The forearm of a bionic arm is an open trough, and this is the hand-side half of its removable lid. It must look smooth, as it is in plain view.

Take x from the elbow axis toward the hand, z above that axis. The seam with the trough is flat at z = 6. The trough's outer half width there is 50 mm at x = 122, 46 at 150, 41 at 175, 36 at 200 and 32 at 225; its wall is 2.2 mm. At x = 122 the lid's other half is glued on, crown at z = 41, with a 5 mm lap that slides inside yours. At x = 225 the fixed wrist housing begins, crown at z = 20, wall 2.2 mm, hollow behind its edge.

Only the other half has screws, so your end must stay down and in line without any. Inside, a guide reaches z = 24 over y = ±30 at x = 137. Loads are grasping hands and knocks. Ten a year.

Both ends and the seam fix the outer form, so the lid is a lofted shell, with the same 2.2 mm wall as its neighbours. A double curve like this would show layer steps and support marks from a filament printer. Sintered PA12 comes out even and takes paint.

At the wrist a lip 24 mm wide, 4 mm long and 1.8 mm thick tucks under the housing's edge. It holds this end down, and the lid comes off by tilting it and drawing it back. A 0.3 mm gap keeps the painted edges apart.

The lip doesn't hold the long edges in line. Two tabs at x = 170 stop the lid from shifting sideways: 12 mm long, reaching 3 mm down inside the trough, with 0.3 mm of play to its wall. Alone, they don't stop a hand that squeezes both long edges inward: a free arch of this section, 100 mm long, gives about 1.8 mm a side at 20 N, and the glued half and the lip only lessen that. So an arch rib runs across the inside from tab to tab, 3 mm wide and 8 mm high. Counted with 20 mm of the wall as its flange, it makes those 100 mm seven times as stiff, and the same squeeze gives about 0.3 mm a side, no more than the tabs' play. The rib stands well ahead of the guide, and lifts out with the lid. The other half's lap is glued inside the plain rear edge.

The model, in CadQuery:

```python
"""Front lid. The origin lies on the elbow axis, with z up; the hand lies toward -x, so the brief's x = 122 is -122 here."""

import math
import cadquery as cq

PLAY = 0.3  # between pieces that move on each other
FOREARM = [(-266, 34, -9.8, 27.5, 2.3, 2.9), (-245, 34.5, -9, 27.7, 2.3, 2.8), (-225, 35.5, -8, 28, 2.3, 2.6), (-200, 38, -6, 30, 2.3, 2.4),
           (-175, 42, -4, 33.5, 2.3, 2.3), (-150, 46.5, -2, 38, 2.3, 2.3), (-125, 50, -1, 41.5, 2.3, 2.3), (-105, 51.5, -0.5, 43, 2.3, 2.3),
           (-85, 51, -1.5, 42, 2.3, 2.3), (-60, 47.5, -4.5, 38, 2.3, 2.4), (-35, 42.5, -6, 33, 2.4, 2.4), (-8, 37.5, -6.5, 27.5, 2.4, 2.4)]
WALL = 2.2
SHELL_SEAM = -122
HOUSING_BACK = -225
PARTING = 6  # height of the seam between trough and lid
SPIGOT_T = 1.8
LID_LIP_W = 24  # the lip that tucks under the wrist housing
SEAM_TABS_X, SEAM_TAB = (-170, -60), (12, 3)  # length, and depth in the trough
LID_RIB = (3, 8)  # width, and height from the wall, of the arch between the front tabs


def polar(r, angle):
    return r * math.cos(math.radians(angle)), r * math.sin(math.radians(angle))


def row_at(rows, x):
    """The row at x, on curves that pass through the given rows and never overshoot them."""
    k = max(0, min(len(rows) - 2, sum(r[0] <= x for r in rows) - 1))
    rate = lambda i: [(v - u) / (rows[i + 1][0] - rows[i][0]) for u, v in zip(rows[i], rows[i + 1])]
    slope = lambda i: [2 * p * q / (p + q) if p * q > 0 else 0 for p, q in zip(rate(max(i - 1, 0)), rate(min(i, len(rows) - 2)))]
    h = rows[k + 1][0] - rows[k][0]
    t = (x - rows[k][0]) / h
    return [(1 + 2 * t) * (1 - t) ** 2 * a + t * (1 - t) ** 2 * h * p + t * t * (3 - 2 * t) * b + t * t * (t - 1) * h * q
            for a, b, p, q in zip(rows[k], rows[k + 1], slope(k), slope(k + 1))]


def steps(a, b, most):
    n = max(1, math.ceil(abs(b - a) / most))
    return [a + (b - a) * k / n for k in range(n + 1)]


def skin_side(x, z, inset):
    _, b, zc, h, n, _ = row_at(FOREARM, x)
    return (b - inset) * (1 - ((z - zc) / (h - inset)) ** n) ** (1 / n)


SIDES = (-1, 1)  # inner (toward the body), outer
FAR = (-400, 400)


def both(half):
    return -half, half


def block(x, y, z):
    """A box between two values on each axis."""
    center = (sum(x) / 2, sum(y) / 2, sum(z) / 2)
    return cq.Workplane("XY", origin=center).box(x[1] - x[0], y[1] - y[0], z[1] - z[0])


def oval(x, y, z, b, h, above=2.0, below=None):
    """A section across x, 2 b wide and 2 h high; fullness 2 is an ellipse, 3 is full."""
    points, count = [], 24
    for k in range(count):
        c, s = polar(1, 360 * k / count - 90)
        n = above if s > 0 or below is None else below
        r = (abs(c) ** n + abs(s) ** n) ** (-1 / n)
        points.append(cq.Vector(x, y + b * r * c, z + h * r * s))
    return cq.Wire.assembleEdges([cq.Edge.makeSpline(points, periodic=True, parameters=list(range(count + 1)))])


def ring_at(x, inset=0.0):
    _, b, z, h, above, below = row_at(FOREARM, x)
    return oval(x, 0, z, b - inset, h - inset, above, below)


def skin(x0, x1, inset=0.0):
    """The forearm's body between two stations; with an inset, the room in it."""
    return cq.Workplane(obj=cq.Solid.makeLoft([ring_at(x, inset) for x in steps(x0, x1, 11)]))


def spigot(x, gap, length):
    """A lap that stands out forward of the station x, inside the next section; its root runs out into the wall."""
    loft_of = lambda *rings: cq.Workplane(obj=cq.Solid.makeLoft([ring_at(*r) for r in rings], True))
    return (
        loft_of((x, WALL / 2), (x + 5, WALL / 2))
        .union(loft_of((x - length, WALL + gap + 0.1), (x, WALL + gap)))
        .cut(loft_of((x - length - 1, WALL + gap + SPIGOT_T), (x + 1, WALL + gap + SPIGOT_T), (x + 5.5, WALL - 0.7)))
    )


def seam_tabs(body, x):
    """Two tabs on the lid key it sideways in the trough."""
    length, depth = SEAM_TAB
    edge = [(u, skin_side(u, PARTING, WALL)) for u in (x - length / 2, x + length / 2)]
    for side in SIDES:
        for outer, low in ((-PLAY, PARTING - depth), (PLAY, PARTING)):
            corners = [(u, side * (y + outer)) for u, y in edge] + [(u, side * (y - PLAY - SPIGOT_T)) for u, y in edge[::-1]]
            body = body.union(cq.Workplane("XY").workplane(offset=low).polyline(corners).close().extrude(PARTING + 4 - low))
    return body


# it keeps a grasping hand from pressing the long edges inward
x, (width, height) = SEAM_TABS_X[0], LID_RIB
rib = block((x - width / 2, x + width / 2), FAR, FAR).cut(skin(x - width, x + width, WALL + height))

front = HOUSING_BACK + PLAY
room = skin(front - 1, SHELL_SEAM + 1, WALL).cut(rib)
lip = spigot(front, gap=0.2, length=4).intersect(block(FAR, both(LID_LIP_W / 2), (PARTING + 0.5, FAR[1])))

lid = (
    skin(front, SHELL_SEAM)
    .intersect(block(FAR, FAR, (PARTING, FAR[1])))
    .cut(room)
    .union(lip)
)
lid = seam_tabs(lid, SEAM_TABS_X[0])

result = lid
```
